- Takes the drive from the motor pinion in a mini servo and passes it to the second gear.
- z=0 is the underside of its wheel.
- Fixed pin, 1.5 h6. Its lower bush ends at z=1.3, inside a boss Ø4.1 that rises to z=1.2.
- Motor pinion: 9 teeth, module 0.2, shift +0.4, centres 6.3, z=−0.25 to 0.85; 4.7 N at stall.
- Second gear: 52 teeth, module 0.2, shift −0.4, centres 6.5, z=2.1 to 3.0; 16 N.
- A fixed bridge hangs over the rim from z=1.05, as near as 4.5 to the axis. The gear therefore comes down 1.1 off centre and slides under; the pin follows.
- Next gear above at z=3.3; a shaft leaves radius 5.7 at the wheel.
- Hobs stop at module 0.3; 1.5 mm bores can't be reamed or ground.
- 50,000 a year, about 2,900 rpm.

The wheel has to run level with the motor pinion, which is also where the pin's boss stands. So the gear is a hat: a 0.7 thick rim low down, a hollow hub over the boss, and the pinion on top.

The slide sets the hollow. At 6.5 across it clears the 4.1 boss by 1.2 all round, just more than the 1.1 sidestep. Outside, the hub is 7.7, which keeps it 0.65 from the bridge.

Centres give 54 teeth for the wheel and 13 for the pinion, both at module 0.2. The hobs can't cut that, so the whole hat is one metal injection moulding in 16MnCr5, case-hardened against wear at this speed.

Only the top 1.9 runs on the pin. Its bore is broached to 1.515 while soft and gauged after hardening. Under the pinion's teeth 0.36 of steel remains, enough for 16 N. The hub's ceiling rides 0.05 above the bush.

The part in FreeCAD (millimetres):

```python
"""First gear."""

import FreeCAD as App
import Part
from FreeCAD import Vector
from math import acos, cos, pi, radians, sin, tan

RUN = 0.015
LEAD_IN = 0.3


class Gear:
    def __init__(self, module, teeth, shift, tip_d, thinning, gap_first, z0, z1):
        self.module = module
        self.teeth = teeth
        self.shift = shift
        self.tip_d = tip_d
        self.thinning = thinning  # its share of the backlash
        self.gap_first = gap_first  # a gap, not a tooth, points to +x at mid travel
        self.z0 = z0  # underside and top of the teeth above the case bottom
        self.z1 = z1

    @property
    def root_d(self):
        return self.module * (self.teeth - 2 * DEDENDUM + 2 * self.shift)

    @property
    def face(self):
        return self.z1 - self.z0


PRESSURE_ANGLE = 20
DEDENDUM, ROOT_ROUND = 1.3, 0.3  # in modules: depth under the pitch line, height of the rounded root
FIRST_WHEEL = Gear(0.2, 54, -0.4, 11.02, 0.05, True, 18.3, 19)
FIRST_PINION = Gear(0.2, 13, 0.4, 3.16, 0, True, 20.15, 21.55)
TOOTH_CHAMFER = 0.1
HUB_BORE_D, HUB_D = 6.5, 7.7  # the first wheel's hollow hub stands over the pin's boss
END_PLAY = 0.05  # under each gear
PIN_D = 1.5
CENTRE_PIN_Z = 17.6
GEAR_BORE_D = PIN_D + RUN
PIN_BUSH_L = 2
CENTRE_THRUST_Z = CENTRE_PIN_Z + PIN_BUSH_L  # face of the lower bush
UP = Vector(0, 0, 1)


def polar(r, angle):
    return Vector(r * cos(angle), r * sin(angle), 0)


def flank(gear):
    """(radius, angle from the tooth's middle) up one involute flank."""
    alpha = radians(PRESSURE_ANGLE)
    pitch_r = gear.module * gear.teeth / 2
    thickness = gear.module * (pi / 2 + 2 * gear.shift * tan(alpha)) - gear.thinning

    def half_angle(r):
        roll = acos(min(pitch_r * cos(alpha) / r, 1))
        return thickness / (2 * pitch_r) + tan(alpha) - alpha - tan(roll) + roll

    foot_r = gear.root_d / 2 + ROOT_ROUND * gear.module
    return [(r, half_angle(r)) for r in (foot_r + (gear.tip_d / 2 - foot_r) * k / 6 for k in range(7))]


def spline(points):
    curve = Part.BSplineCurve()
    curve.interpolate(points)
    return curve.toShape()


def teeth(gear, z):
    """The plan of a spur gear at height z."""
    points = flank(gear)
    (foot_r, foot_a), (tip_r, tip_a), step = points[0], points[-1], 2 * pi / gear.teeth
    edges = []
    for a in ((k + gear.gap_first / 2) * step for k in range(gear.teeth)):
        edges += [
            spline([polar(r, a - half) for r, half in points]),
            Part.Arc(polar(tip_r, a - tip_a), polar(tip_r, a), polar(tip_r, a + tip_a)).toShape(),
            spline([polar(r, a + half) for r, half in reversed(points)]),
            Part.Arc(polar(foot_r, a + foot_a), polar(gear.root_d / 2, a + step / 2), polar(foot_r, a + step - foot_a)).toShape(),
        ]
    plan = Part.Face(Part.Wire(edges))
    plan.translate(UP * z)
    return plan


def section(points):
    """A half section through (radius, z) points, to be revolved about z."""
    return Part.Face(Part.makePolygon([Vector(r, 0, z) for r, z in points + points[:1]]))


def pinion(gear, z):
    """Pinion teeth from z up, chamfered at the end that slides into mesh."""
    tip_r, top = gear.tip_d / 2, z + gear.face
    part = teeth(gear, z).extrude(UP * gear.face)
    chamfer = section([(tip_r - TOOTH_CHAMFER, top), (tip_r + TOOTH_CHAMFER, top), (tip_r + TOOTH_CHAMFER, top - 2 * TOOTH_CHAMFER)])
    return part.cut(chamfer.revolve(Vector(0, 0, 0), UP, 360))


def pin_bore(z0, z1, stock):
    """A running bore for the centre pin, with a lead-in at each end."""
    r, mouth_r, depth = GEAR_BORE_D / 2 - stock, GEAR_BORE_D / 2 + TOOTH_CHAMFER, TOOTH_CHAMFER + stock
    return section([(0, z0), (mouth_r, z0), (r, z0 + depth), (r, z1 - depth), (mouth_r, z1), (0, z1)])


bore_stock = 0

hub_top, hub_ceiling = FIRST_PINION.z0 - FIRST_WHEEL.z0, CENTRE_THRUST_Z + END_PLAY - FIRST_WHEEL.z0
gear = teeth(FIRST_WHEEL, 0).extrude(UP * FIRST_WHEEL.face)
gear = gear.fuse(Part.makeCylinder(HUB_D / 2, hub_top)).removeSplitter()
gear = gear.makeFillet(LEAD_IN, [e for e in gear.Edges if abs(e.CenterOfMass.z - hub_top) < 1e-6])
gear = gear.cut(Part.makeCylinder(HUB_BORE_D / 2, hub_ceiling))
gear = gear.fuse(pinion(FIRST_PINION, hub_top)).removeSplitter()
gear = gear.cut(pin_bore(hub_ceiling, hub_top + FIRST_PINION.face, bore_stock).revolve(Vector(0, 0, 0), UP, 360))

result = gear
Part.show(result)
```
